A servo motor turns a robot's base axis through a pair of spur gears. This part is the small gear on the motor's shaft. Distances run from the motor's flange face toward the shaft's end.

- Shaft: Ø35, shoulder at 6 mm, end at 65 mm, with an M10 thread in the end.
- Key: 10 mm wide, its top 20.5 mm from the axis, from 16 to 62 mm.
- An end washer and the M10 screw clamp the gear with 45 kN.
- Mating wheel: 96 teeth, module 2, 20°, 126 mm from the shaft, its face from 39 to 63 mm.
- Peak torque 33 N m in both directions; 2,000 rpm; runs in grease.
- It enters through an Ø84 opening.
- 300 a year.

Module 2 and a centre distance of 126 mm leave 30 teeth for the pinion, a ratio of 3.2. At peak the teeth carry 33 / 0.030 = 1.1 kN, which is light. But each pinion tooth meshes 3.2 times as often as a wheel tooth, so wear decides. I choose 16MnCr5, hobbed and case-hardened.

Hardening moves the bore, so it is ground afterwards to 35.01 mm. The keyway is broached before hardening.

The teeth are 28 mm long and overlap the wheel by 1 mm on one side and 3 mm on the other, so small axial errors cost no contact. Behind them the hub is Ø53, 1 mm under the tooth roots in radius, which lets the hob run out freely. The part is 60 mm long and ends 1 mm past the shaft. The washer therefore presses on the gear and not on the shaft.

CAD program (CadQuery, mm):

```python
"""J1 pinion. z = 0 is the shaft's shoulder, 6 mm from the motor's flange face; +z points to the shaft's end."""

import math
import cadquery as cq


def polar(radius, angle):
    return radius * math.cos(math.radians(angle)), radius * math.sin(math.radians(angle))


# AC servo motor 180 frame
SHAFT = 35
SHAFT_LENGTH = 65
SHOULDER = 6
KEY = (10, 20.5)  # width, and its top from the axis

# Heights count from the reducer's output face; the motor's flange is at MOTOR
BACKLASH = 0.1
MODULE = 2
PINION = 30
MOTOR = 201
WHEEL_AT = 138
WIDTH = 24


def teeth(module, count):
    """Involute teeth of 20 degrees; one points along u."""
    pitch = module * count / 2
    base, root, tip = pitch * math.cos(math.radians(20)), pitch - 1.25 * module, pitch + module

    def involute(r):
        a = math.acos(min(base / r, 1))
        return math.tan(a) - a

    def half(r):
        return math.degrees((math.pi * module - BACKLASH) / (4 * pitch) + involute(pitch) - involute(r))

    middle, step = pitch - 0.2 * module, 360 / count
    gear = cq.Workplane("XY").moveTo(*polar(root, -half(root)))
    for a in (k * step for k in range(count)):
        gear = (
            gear.threePointArc(polar(middle, a - half(middle)), polar(tip, a - half(tip)))
            .lineTo(*polar(tip, a + half(tip)))
            .threePointArc(polar(middle, a + half(middle)), polar(root, a + half(root)))
            .lineTo(*polar(root, a + step - half(root)))
        )
    return gear.close()


# The blank, from the motor's shoulder to just past the shaft's end.
length = SHAFT_LENGTH - SHOULDER + 1
r = SHAFT / 2 + 0.005
hub = MODULE * (PINION - 3) / 2 - 0.5
start = MOTOR - SHOULDER - WHEEL_AT - WIDTH - 1

gear = teeth(MODULE, PINION).extrude(length - start).translate((0, 0, start))
body = (
    cq.Workplane("XY")
    .circle(hub)
    .extrude(start)
    .faces("<Z")
    .edges()
    .chamfer(0.5)
    .union(gear)
    .cut(cq.Workplane("XY").circle(r).extrude(length))
)
body = body.edges("%CIRCLE").filter(lambda e: abs(e.radius() - r) < 1e-3).chamfer(0.5)

width, top = KEY
keyway = cq.Workplane("XY").box(top + 0.3, width, length, centered=(False, True, False))

result = body.cut(keyway)
```
